The hollow link arm of a robot has a round opening at its shoulder, through which fitters reach the joint's screws. It needs a removable cover that lets the cable harness in on the joint's axis.

Sizes about that axis:
- Opening 206 mm across, in a recess 240 mm across and 3 mm deep. The cover may not stand out of the recess.
- Six M5 threads, evenly spaced on a 222 mm circle.
- Two cables, 18 and 14 mm thick, and a 4 mm earth lead pass through the middle. The cables come with plugs 46 mm across, and a soft bush must protect them.
- The harness twists as the arm swings. There is no other load.
- Smoke, dust and some spatter.

Quantity: 500 a year.

Nothing presses on this cover, so it only has to be stiff enough to stay flat and light enough to hold in one hand. A 3 mm disc of 5052 aluminium fills the recess flush and doesn't rust where paint gets chipped. Cut by laser, it needs no further forming.

The disc is 238 mm across, 1 mm clear of the recess all round, and overlaps the opening by 16 mm. Six 5.5 mm holes on the 222 mm circle take the M5 screws.

The hole in the middle is the one real choice. It must pass a 46 mm plug while the 18 mm cable already lies in it, which takes 64 mm. I make it 76 mm, a size for which rubber grommets are sold, and the grommet then covers the cut edge. Tumbling breaks the other edges before painting.

CAD program (build123d, mm):

```python
"""Shoulder cover."""

import math
from collections import namedtuple
from functools import cache
from build123d import *

IRON_STOCK = 4
SEAT_PLAY = 0.06
CLEAR = {3: 3.4, 4: 4.5, 5: 5.5, 6: 6.6, 8: 9, 10: 11, 12: 13.5, 16: 17.5, 20: 22}
WAYS = {"+X": (1, 0, 0), "-X": (-1, 0, 0), "+Y": (0, 1, 0), "-Y": (0, -1, 0), "+Z": (0, 0, 1), "-Z": (0, 0, -1)}
Flat = namedtuple("Flat", "plane d stock cored length", defaults=(0, 0))
Bore = namedtuple("Bore", "plane d depth cored lead", defaults=(0, 1))
Holes = namedtuple("Holes", "kind plane points d depth through sink above")
Notch = namedtuple("Notch", "plane length")


def facing(way, x=0, y=0, z=0):
    return Plane((x, y, z), x_dir=(0, 1, 0) if "X" in way else (1, 0, 0), z_dir=WAYS[way])


def lengthwise(r, angle, z):
    """A plane on a cylinder about Z, with its x axis along the cylinder."""
    return Plane((*polar(r, angle), z), x_dir=(0, 0, 1), z_dir=(*polar(1, angle), 0))


def polar(r, angle):
    return r * math.cos(math.radians(angle)), r * math.sin(math.radians(angle))


def ring(d, count, first=0):
    return tuple(polar(d / 2, first + 360 * k / count) for k in range(count))


def clusters(d, count, spread, first=0):
    return tuple(polar(d / 2, first + 360 * k / count + a) for k in range(count) for a in spread)


def drilled(plane, points, d, depth, through=True, sink=0, above=0):
    """Plain holes. With sink, a counterbore of that diameter comes down to the plane from above."""
    return Holes("drill", plane, tuple(points), d, depth, through, sink, above)


def tapped(plane, points, d, depth, through=False, sink=0, above=0):
    return Holes("tap", plane, tuple(points), d, depth, through, sink, above)


def pinned(plane, points, d, depth, sink=0, above=0):
    """Blind pin holes that are reamed right down to the drill's point."""
    return Holes("pin", plane, tuple(points), d, depth, False, sink, above)


CENTRE = ((0, 0),)
Reducer = namedtuple("Reducer", "flange pilot out back thick front nose m bolts out_m out_bolts pin_d pin centre face_seals notch", defaults=((), None))
BASE_GEAR = Reducer(325, 284, 253, 60, 32, 84, 10, 12, ring(305, 16, 11.25), 16, clusters(150, 3, (-33, -11, 11, 33)), 10, ((110, 0),), 50, (64, 180))
SHOULDER_GEAR = Reducer(295, 255, 222, 55, 30, 84, 10, 10, ring(276, 16, 11.25), 16, BASE_GEAR.out_bolts, 10, ((98, 0),), 50, (64,), Notch(lengthwise(147.5, 120, 17), 12))
A2_SEAT_Y = -115
LINK_OUT_Y = A2_SEAT_Y - SHOULDER_GEAR.front
Hub = namedtuple("Hub", "x r rim outer edge floor opening gear")
LOWER_HUB = Hub(0, 160, A2_SEAT_Y - 3, -338, 42, 30, 206, SHOULDER_GEAR)
COVER_T, COVER_LAP, HARNESS_PORT, HUB_EYE = 3, 16, 76, 56
HUB_LIP = 13  # thickness of the arm's wall round the opening, before the recess is cut
HubCuts = namedtuple("HubCuts", "rim land recess pin floor holes filler lid threads")


def hub_cuts(hub):
    gear, land = hub.gear, facing("+Y", hub.x, LINK_OUT_Y + 8)
    floor, lid = facing("-Y", hub.x, LINK_OUT_Y - hub.floor), facing("-Y", hub.x, hub.outer + COVER_T)
    return HubCuts(Flat(facing("+Y", hub.x, hub.rim), 2 * hub.r + 4, IRON_STOCK, gear.flange),
                   Flat(land, gear.pilot + 5, IRON_STOCK, HUB_EYE - 2), Bore(land, gear.out + SEAT_PLAY, 8, HUB_EYE),
                   pinned(land.offset(-8), gear.pin, gear.pin_d, 14), Flat(floor, hub.opening - 26, IRON_STOCK, HUB_EYE),
                   drilled(floor, gear.out_bolts, CLEAR[gear.out_m], hub.floor), tapped(floor.offset(IRON_STOCK), CENTRE, 14, hub.floor, True),
                   Flat(lid, hub.opening + 2 * COVER_LAP + 2, COVER_T + 2, hub.opening - 4), tapped(lid, ring(hub.opening + COVER_LAP, 6), 5, HUB_LIP - COVER_T + 1, True))


LOWER_CUTS = hub_cuts(LOWER_HUB)


@cache
def make_shoulder_cover():
    with BuildPart() as part:
        with BuildSketch():
            Circle(LOWER_HUB.opening / 2 + COVER_LAP)
            Circle(HARNESS_PORT / 2, mode=Mode.SUBTRACT)
            with Locations(*LOWER_CUTS.threads.points):
                Circle(CLEAR[5] / 2, mode=Mode.SUBTRACT)
        extrude(amount=COVER_T)
    return part.part


result = make_shoulder_cover()
```
